Thin steel walls, 1.21 mm thick, close both ends of a vacuum chamber in a fume extractor. If someone blocks the hose, 12 kPa pushes each wall inward. Three upright stiffeners per wall, 180 mm apart, must carry that load to the deck above and the bulkhead below.

Datum: the wall's outer face x 0, the stiffener's centreline y 0, the deck's underside z 0.
- The wall's top edge bends outward within the first 2.4 mm below the deck.
- The bulkhead meets the wall's inner face from z −244 to −268.
- An electrical panel stands 23.8 mm off the outer face, and its posts leave y ±19 free.

Each stiffener takes 180 × 244 mm × 12 kPa = 527 N, spread evenly over its height. The outer side is a dry bay at room pressure. There are six per machine, 1800 a year.

Without help, a strip of wall 244 mm tall and fixed at both ends would see 0.012 × 244² / 12 = 60 N·mm per mm of width. In 1.21 mm sheet that is 244 MPa, too much for DC01.

The stiffener is a plain angle of the same 1.21 mm DC01, laser cut and bent. One leg is spot welded flat to the wall and the other stands out from it; both are powder coated with the wall.

The legs are 20 mm, which leaves 3.8 mm to the electrical panel. The bending moment is 2.16 N/mm × 244² / 8 = 16 N·m. The angle alone, at about 127 mm³, would reach some 130 MPa at its free edge. The wall welded to it brings that down a little. The margin is thin and should be tested.

At 270 mm long it starts 4.8 mm below the deck, clear of the wall's bend, and ends 7 mm past the bulkhead's flange.

CAD program (CadQuery, mm):

```python
"""Wall stiffener, drawn lying down: the wall's outer face is z 0, and z points out from it.

x runs across the wall from the bend's outside corner, and y up it from the middle of the length.
The brief's x, y and z are z, x - 10 and y - 139.8 here.
"""

import cadquery as cq

SHEET = 1.21  # 18 gauge
STIFFENER = 20  # the legs of spot-welded angles
WALL_RIB_L = 270

length = WALL_RIB_L
leg = STIFFENER
t = SHEET

result = (
    cq.Workplane("XZ")
    .moveTo(leg, 0)
    .lineTo(2 * t, 0)
    .tangentArcPoint((-2 * t, 2 * t))
    .lineTo(0, leg)
    .lineTo(t, leg)
    .lineTo(t, 2 * t)
    .tangentArcPoint((t, -t))
    .lineTo(leg, t)
    .close()
    .extrude(length / 2, both=True)
)
```
